In a fluorescence instrument, a lens must image the lit sample on the entrance slit of the monochromator. Take the slit foil's outer face as datum. The foil lies on a flat face with two M4 threads, 38 mm apart and level with the slit. The sample's centre is 63.3 mm out, and the lens belongs midway: 12.7 mm in diameter, 2.5 mm thick at its edge, held by a 2 mm SM05 retaining ring. On the way the light leaves the sample chamber through an 18 mm hole, whose outer wall is 16.7 mm from the datum. A foam ring 28 mm across, with a 15.6 mm bore and 5 mm thick, must be squeezed against that wall to keep out daylight. At the light's height the cuvette holder begins at 51 mm. Yearly need: 1,000.

Everything here but the two screw holes shares one axis, so it is turned from aluminium bar and anodised black against stray light. Bore, lens seat and ring thread are cut in one chucking, which keeps the lens central.

The seat lies 30 mm from the datum, so the lens's middle is at 31.3 mm, close to midway. An 11 mm bore leaves a shoulder under the lens's edge. The first 2 mm above the seat are plain, 12.9 mm wide, and locate the lens; the SM05 thread follows.

A 45 mm flange, 4 mm thick, takes the two screws. A 28 mm collar ends at 13.2 mm, leaving 3.5 mm for the 5 mm foam. Beyond it the tube is 16 mm across, which clears the chamber's hole by 1 mm all round and still leaves 1.2 mm of wall outside the thread. It ends at 37 mm, well short of the holder.

The model, in CadQuery:

```python
"""Lens tube."""

import cadquery as cq

PORT_SCREWS = 38
FLANGE_D = 45
FLANGE_T = 4
APERTURE = 11
SM05 = 13.59
SM_DEPTH = 0.69
RUN_OUT = 2
TUBE_D = 16
TUBE_L = 37
TUBE_SEAT = 30
TUBE_COLLAR = 13.2
SEAL_D = 28


def turned(*profile):
    """A piece of revolution about z, from (diameter, z) corners."""
    return (
        cq.Workplane("XZ")
        .polyline([(d / 2, z) for d, z in profile])
        .close()
        .revolve(360, (0, 0, 0), (0, 1, 0))
    )


tube = (
    turned((APERTURE, 0), (FLANGE_D, 0), (FLANGE_D, FLANGE_T), (SEAL_D, FLANGE_T), (SEAL_D, TUBE_COLLAR), (TUBE_D, TUBE_COLLAR), (TUBE_D, TUBE_L), (SM05, TUBE_L),
           (SM05, TUBE_SEAT + RUN_OUT), (SM05 - SM_DEPTH, TUBE_SEAT + RUN_OUT), (SM05 - SM_DEPTH, TUBE_SEAT), (APERTURE, TUBE_SEAT))
    .copyWorkplane(cq.Workplane("XY", origin=(0, 0, FLANGE_T)))
    .rarray(PORT_SCREWS, 1, 2, 1)
    .hole(2 * 2.25)
)

result = tube
```
